A lifting ram stands on a cross member of a small mast, and two chains are anchored beside it. This part spreads the ram's thrust and holds the chain ends. Sizes run back from the front face of the cross member, and sideways from the ram.

- The cross member is a tube 40 mm deep. Its corners are rounded to 8 mm, so its top is flat only from 8 to 32 mm back.
- The ram's axis is 20 mm back. An M12 screw comes up from below, and the ram pushes down with 5.7 kN.
- The chains' M12 anchor studs are 59 mm back and 56.5 mm to each side. Each pulls up with 1.4 kN and has nuts above and below.
- Two vertical steel plates stand on this part, 33 to 41 mm to each side, from the front face to 60 mm back.
- A moving carriage passes 17 mm ahead of the front face.
- 120 a year.

The chain studs are 19 mm behind the cross member, so this part must overhang it. A flat plate does everything in one laser cut: it bears the ram, carries the studs and gives the two vertical plates a face to be welded to.

It is 10 mm S355, 83 x 150 mm. The two chains bend it most where the cross member's flat ends, 27 mm ahead of the studs, with 2 × 1.4 kN × 27 mm = 76 N m. Over a width of 150 mm that is only 30 MPa, so the studs stay upright under load.

The plate reaches 78 mm back, which leaves 19 mm behind the studs for their nuts. It stands 5 mm ahead of the cross member, well clear of the carriage. All three holes are 13 mm, for M12. The corners are rounded to 6 mm and the edges tumbled.

The model, in build123d:

```python
"""Ram seat.

The origin is on the ram's axis, at the plate's underside. x points forward, and the cross member's front face is at x = 20.
SEAT_REAR, SEAT_FRONT and TIE_U are measured forward from that face.
"""

from build123d import *

M12_HOLE = 13
TIE_TUBE = (40, 60, 4)
TIE_U = -TIE_TUBE[0] / 2
SEAT_T, SEAT_REAR, SEAT_FRONT, SEAT_HALF = 10, -78, 5, 75
CROSSHEAD_SHOULDER = 48
PULLEY_D = 66
PULLEY_WIDE = 23
PULLEY_SHOULDER = 3
CHAIN_D = 12  # leaf chain LH0822
CHAIN_R = (PULLEY_D + CHAIN_D) / 2
CHAIN_Y = CROSSHEAD_SHOULDER - PULLEY_SHOULDER + PULLEY_WIDE / 2

with BuildPart() as seat:
    with BuildSketch():
        with Locations((SEAT_REAR - TIE_U, 0)):
            RectangleRounded(SEAT_FRONT - SEAT_REAR, 2 * SEAT_HALF, 6, align=(Align.MIN, Align.CENTER))
    extrude(amount=SEAT_T)
    with Locations((0, 0), (-CHAIN_R, -CHAIN_Y), (-CHAIN_R, CHAIN_Y)):
        Hole(M12_HOLE / 2)

result = seat.part
```
